Please design the upper deck of a small classroom robot. Pupils build on it, so they need fixing points all over, and it carries 0.5 kg.

Datum: centre of the top face, x to the rear, z up.
- Four pillars at (±80,±50), ends at z −3.6. The last 2 mm is 5.75 mm round with flats 4.8 apart facing ±x, and a pilot for a 2.9 screw.
- Controller board, holes at (73.06,−37.73), (24.8,−36.46), (67.98,14.34), (40.04,14.34), (24.8,38.47), (73.06,44.82). It has solder joints underneath.
- Pan-tilt foot, holes at x −85.5 and −54, y ±14, for 2.2 screws.
- Leads come up from below near y ±25, with plugs up to 10.5 mm across.

Stay above z −8, where leads run, and within 200 x 135 mm. Dry rooms. 5,000 a year.

The load is small: 4.9 N in the middle of a 160 mm span is 196 N mm. What shapes the deck is the number of fixing points. I mould it in ABS, so every hole, post and pocket comes free with the shot.

The plate is 2 mm thick with a rim 6 mm deep. Ribs 3.5 mm deep run between the hole rows, so they block none. The two long rims alone would bear the load at 9 MPa.

Holes of 2.3 mm on a 10 mm grid take 2.9 mm tapping screws. Six posts, 8 mm high with 1.7 mm pilots, lift the controller's solder joints off the plate; six more are spare. Fourteen pockets along the sides take stand-offs.

Each pillar end sits in a recess 5 mm across its flats, which stops it turning while its screw is driven. Two walled slots with an 11 mm round end let plugs through.

CAD program (CadQuery, mm):

```python
"""Top deck."""

import math
import cadquery as cq

DRAFT = 1
FINE_DRAFT = 0.6
BIG_PILOT, BIG_CLEAR = 2.3, 3.1  # for 2.9 tapping screws
SMALL_PILOT = 1.7


def quartered(x, y):
    return [(i * x, j * y) for i in (-1, 1) for j in (-1, 1)]


DECK_L, DECK_W, DECK_R, DECK_H, DECK_EDGE = 179, 119, 9.5, 6, 0.5
PLATE, RIM = 2, 1.8
GRID, COLUMNS, ROWS = 10, 17, 11
RIB, RIB_H, RIB_XS, RIB_YS = 1.2, 3.5, (-65, -15, 15, 65), [j * y for y in (5, 15.5, 34.5, 43.5) for j in (-1, 1)]
SLOT_Y, SLOT_W, SLOT_FRONT, SLOT_REAR, SLOT_FRONT_D, SLOT_REAR_D, SLOT_WALL = 25, 4.6, -28, 24.5, 11, 7, 1.2
PILLAR_X, PILLAR_Y = 80, 50
PILLARS = quartered(PILLAR_X, PILLAR_Y)
POCKET_L, POCKET_W, POCKET_DEPTH, POCKET_FLOOR, POCKET_WALL = 4.2, 6.2, 1.8, 3.6, 1.1
POCKETS = [(2 * GRID * i, j * PILLAR_Y) for i in range(-3, 4) for j in (-1, 1)]
OUTER_LUG_X, OUTER_LUG_Y, INNER_LUG_X, INNER_LUG_Y = 33.5, 55, 38.5, 22.5
OUTER_LUGS, INNER_LUGS = quartered(OUTER_LUG_X, OUTER_LUG_Y), quartered(INNER_LUG_X, INNER_LUG_Y)
SPARE_HOLES = [(-50, -36.5), (-50, 36.5)]
HEAD_HOLES = [(x, y) for x in (-85.5, -54) for y in (-14, 14)]  # foot of the optional pan-tilt head
LEAD_HOLES, LEAD_HOLE_D = [(-80, 0), (-20, 0)], 5
SOCKET_BOSS_D = 10
SINK_D = 6.2
SINK_DEPTH = 1.5
POST_D = 4.5
TOP_POST_H = 8
INCH, ARDUINO_AT = 25.4, (75.6, -51.7)
ARDUINO_HOLES = [(0.55, 0.1), (0.6, 2), (2.6, 0.3), (2.6, 1.4), (3.55, 2), (3.8, 0.1)]
TOP_POSTS = [(-70, 56), (-20, 56), *[(x, y) for x in (-12.5, 32) for y in (-18, 18)],
             *[(ARDUINO_AT[0] - INCH * v, ARDUINO_AT[1] + INCH * u) for u, v in ARDUINO_HOLES]]
TENON_W = 4.8
TENON_PLAY = 0.2
TENON_LEAD = 0.4


def at_height(z):
    return cq.Workplane("XY", origin=(0, 0, z))


def rounded_rects(points, length, width, radius):
    return cq.Sketch().push(points).rect(length, width).reset().vertices().fillet(radius)


def bosses(points, d, z0, z1, draft=FINE_DRAFT):
    """Round bosses, or cored holes, that narrow from d at z0 toward z1."""
    return at_height(z0).pushPoints(points).circle(d / 2).extrude(z1 - z0, taper=draft)


def holes(points, d, z0, z1):
    return bosses(points, d, z0, z1, 0)


def pocket_lead_ins(points, length, width, z, way):
    """Chamfers at the mouths of the pillars' pockets."""
    return (
        at_height(z)
        .pushPoints(points)
        .rect(length + 2 * TENON_LEAD, width + 2 * TENON_LEAD)
        .extrude(way * 2 * TENON_LEAD, taper=45)
    )


def keyhole(y, z, height, grow=0):
    slot = (
        at_height(z)
        .center((SLOT_FRONT + SLOT_REAR) / 2, y)
        .rect(SLOT_REAR - SLOT_FRONT, SLOT_W + 2 * grow)
        .extrude(height, taper=DRAFT)
    )
    for x, d in ((SLOT_FRONT, SLOT_FRONT_D), (SLOT_REAR, SLOT_REAR_D)):
        slot = slot.union(bosses([(x, y)], d + 2 * grow, z, z + height, DRAFT))
    return slot


def grid_holes(taken):
    """The grid, less the places of pockets, pillars, posts and the slots' round ends."""
    crowded = [(at, POST_D / 2 + BIG_PILOT / 2 + 0.4) for at in [*taken, *POCKETS, *PILLARS]] + [((SLOT_FRONT, j * SLOT_Y), SLOT_FRONT_D / 2 + 2) for j in (-1, 1)]
    spots = [(GRID * (i - COLUMNS // 2), GRID * (j - ROWS // 2)) for i in range(COLUMNS) for j in range(ROWS)]
    return [spot for spot in spots if all(math.dist(spot, at) > r for at, r in crowded)]


def deck_blank(*pocket_sets):
    """Plate, rim, ribs, walled cable slots, and sets of pockets, each with its places and length."""
    deck = (
        at_height(-DECK_H)
        .placeSketch(rounded_rects([(0, 0)], DECK_L, DECK_W, DECK_R))
        .extrude(DECK_H, taper=DRAFT)
        .faces(">Z")
        .edges()
        .fillet(DECK_EDGE)
    )
    deck = deck.cut(
        at_height(-DECK_H)
        .placeSketch(rounded_rects([(0, 0)], DECK_L - 2 * RIM, DECK_W - 2 * RIM, DECK_R - RIM))
        .extrude(DECK_H - PLATE, taper=DRAFT)
    )
    for places, size in (([(x, 0) for x in RIB_XS], (RIB, DECK_W - RIM)), ([(0, y) for y in RIB_YS], (DECK_L - RIM, RIB))):
        deck = deck.union(at_height(-PLATE).pushPoints(places).rect(*size).extrude(-RIB_H, taper=DRAFT))
    for y in (-SLOT_Y, SLOT_Y):
        deck = deck.union(keyhole(y, -PLATE, PLATE - DECK_H, SLOT_WALL))
        deck = deck.cut(keyhole(y, -DECK_H, DECK_H))
    for pockets, length in pocket_sets:
        walls = rounded_rects(pockets, length + 2 * POCKET_WALL, POCKET_W + 2 * POCKET_WALL, POCKET_WALL)
        deck = deck.union(at_height(-PLATE).placeSketch(walls).extrude(PLATE - POCKET_FLOOR, taper=DRAFT))
        deck = deck.cut(at_height(0).pushPoints(pockets).rect(length, POCKET_W).extrude(-POCKET_DEPTH))
        deck = deck.cut(holes(pockets, BIG_CLEAR, 0, -DECK_H))
    return deck


# recesses for the pillars' flatted ends
recesses = at_height(-POCKET_FLOOR).pushPoints(PILLARS).rect(TENON_W + TENON_PLAY, POCKET_W).extrude(-POCKET_DEPTH)

deck = (
    deck_blank((POCKETS, POCKET_L))
    .union(bosses(PILLARS, SOCKET_BOSS_D, -PLATE, -POCKET_FLOOR - POCKET_DEPTH, DRAFT))
    .cut(recesses)
    .cut(pocket_lead_ins(PILLARS, TENON_W + TENON_PLAY, POCKET_W, -POCKET_FLOOR - POCKET_DEPTH, 1))
    .cut(holes(PILLARS, SINK_D, 0, -SINK_DEPTH))
    .cut(holes(PILLARS, BIG_CLEAR, 0, -DECK_H))
    .union(bosses(TOP_POSTS, POST_D, 0, TOP_POST_H))
    .cut(holes(TOP_POSTS, SMALL_PILOT, TOP_POST_H, 0))
    .cut(holes(grid_holes(TOP_POSTS + LEAD_HOLES) + OUTER_LUGS + INNER_LUGS + SPARE_HOLES, BIG_PILOT, 0, -PLATE))
    .cut(holes(HEAD_HOLES, SMALL_PILOT, 0, -PLATE))
    .cut(holes(LEAD_HOLES, LEAD_HOLE_D, 0, -PLATE))
)

result = deck
```
